- Job: one of two arms that carry a track's front idler wheel and slide with it against a recoil spring.
- Datum: the idler's axis.
- Axle: its end stack presses on the arm's inner face, 77.5 mm from the track's centre plane. An M16 bolt on the axis clamps it from outside, and the bolt's head runs in a slot in the frame plate.
- Frame plate: its face is 90 mm from the same centre plane.
- Guides: one above and one below, each 40.5 mm from the axis, from 190 mm behind it to 70 ahead.
- Rear: the arm is joined to a cross plate whose front face is 231 mm behind the axis.
- Motion: 30 mm rearward at full recoil.
- Load: 24 kN along the arm, in compression.
- Environment: mud, grit and water.
- Needed: 120 a year.

The arm is a strut that must also slide, so a flat bar shape is enough. I laser-cut it from 12 mm S355; that leaves 0.5 mm to the frame plate. Its height of 80 leaves 0.5 mm at each guide, so the idler can't cock far in its slot.

The hole is 17.5 for the M16 bolt. The weakest section is there: (80 − 17.5) × 12 = 750 mm², so 24 kN gives 32 MPa. Buckling sideways over 231 mm would take some 450 kN even with pinned ends.

The plate runs 50 mm past the axis, which keeps a wide land in front of the hole and under the axle's collar. The two front corners are rounded by 12 so that they don't dig into the guides. The rear end is cut square for its weld to the cross plate.

CAD program (OpenSCAD, mm):

```openscad
// Yoke arm.

$fn = 96;

CLEAR = [[4, 4.5], [6, 6.6], [8, 9], [10, 11], [12, 13.5], [16, 17.5], [20, 22]];  // clearance holes by thread
IDLER = [921, 342];
AXLE_BOLT = 16;
ARM_T = 12;
ARM_HEIGHT = 80;
YOKE_Y = 670;
YOKE_T = 20;

ARM_START = YOKE_Y - IDLER.x + YOKE_T;
ARM_END = 50;
CORNER_R = 12;

module outline() {
    hull() {
        translate([ARM_START, -ARM_HEIGHT / 2])
            square([ARM_END - CORNER_R - ARM_START, ARM_HEIGHT]);
        for (side = [-1, 1])
            translate([ARM_END - CORNER_R, side * (ARM_HEIGHT / 2 - CORNER_R)])
                circle(r = CORNER_R);
    }
}

linear_extrude(height = ARM_T)
    difference() {
        outline();
        circle(d = lookup(AXLE_BOLT, CLEAR));
    }
```
